Job: clamp the inner rings of a bearing pair against a ball screw's shoulder, and stay tight while the screw reverses at up to 3,000 rpm.

- Shaft thread M10 × 0.75, 7 mm of it beyond the face of the spacer that this part presses on. A coupling, 20 mm across, begins where the thread ends.
- The spacer is 13.5 mm across.
- Peak thrust of 1,070 N pulls on the thread, on top of the clamping force.
- The bracket's floor is 14 mm below the axis. Tools reach in from above, through a window 41.5 by 33 mm, and from both sides.
- Fitters must be able to undo it and use it again without harm to the shaft's thread.
- 10,000 a year.

Since the thread must hold both clamping force and thrust, the nut is steel, C45. It is 6.5 mm long, which gives nearly eight turns of thread and ends 0.5 mm short of the coupling. Thread and clamping face are turned in one chucking, so the face stands square and doesn't bend the shaft.

Its outside is round, 16 mm across, so the lathe finishes it too, and a 2.5 mm hole takes a pin spanner from above or from the side.

Two radial M2.5 holes take set screws that lock it. The wall is 3 mm thick, just enough for a 2.5 mm screw over a 0.5 mm brass pad, which spares the shaft's thread. The three holes are 120 degrees apart, so that little imbalance is left at 3,000 rpm.

The model, in CadQuery:

```python
"""Lock nut."""

import math
import cadquery as cq

DRILL_POINT = 118
LEAD_IN = 0.3
LOCK_M = 10
LOCK_D = 16
LOCK_L = 6.5
LOCK_CHAMFER = 1
LOCK_SET_M = 2.5
LOCK_SET_ANGLES = (-30, 90)
HOOK_HOLE_D, HOOK_HOLE_DEPTH, HOOK_ANGLE = 2.5, 1.3, 210  # for a pin spanner


def turned(profile):
    """A solid of revolution about z from (radius, z) corners."""
    return cq.Workplane("XZ").polyline(profile).close().revolve(360, (0, 0, 0), (0, 1, 0))


def point_length(d):
    return d / 2 / math.tan(math.radians(DRILL_POINT / 2))


def radial(angle, radius):
    """A place on the lock nut's middle plane that looks outward."""
    x, y = math.cos(math.radians(angle)), math.sin(math.radians(angle))
    return cq.Plane(origin=(radius * x, radius * y, -LOCK_L / 2), xDir=(0, 0, -1), normal=(x, y, 0))


part = turned([(LOCK_M / 2 + LEAD_IN, -LOCK_L), (LOCK_D / 2 - LOCK_CHAMFER, -LOCK_L), (LOCK_D / 2, LOCK_CHAMFER - LOCK_L),
               (LOCK_D / 2, -LEAD_IN), (LOCK_D / 2 - LEAD_IN, 0), (LOCK_M / 2 + LEAD_IN, 0),
               (LOCK_M / 2, -LEAD_IN), (LOCK_M / 2, LEAD_IN - LOCK_L)])
for a in LOCK_SET_ANGLES:
    part = part.cut(cq.Workplane(radial(a, LOCK_D / 2)).circle(LOCK_SET_M / 2).extrude(-LOCK_D / 2))

hook_hole = turned([(0, 0), (HOOK_HOLE_D / 2, 0), (HOOK_HOLE_D / 2, -HOOK_HOLE_DEPTH),
                    (0, -HOOK_HOLE_DEPTH - point_length(HOOK_HOLE_D))])
part = part.cut(cq.Workplane(obj=hook_hole.val().moved(radial(HOOK_ANGLE, LOCK_D / 2).location)))

result = part
```
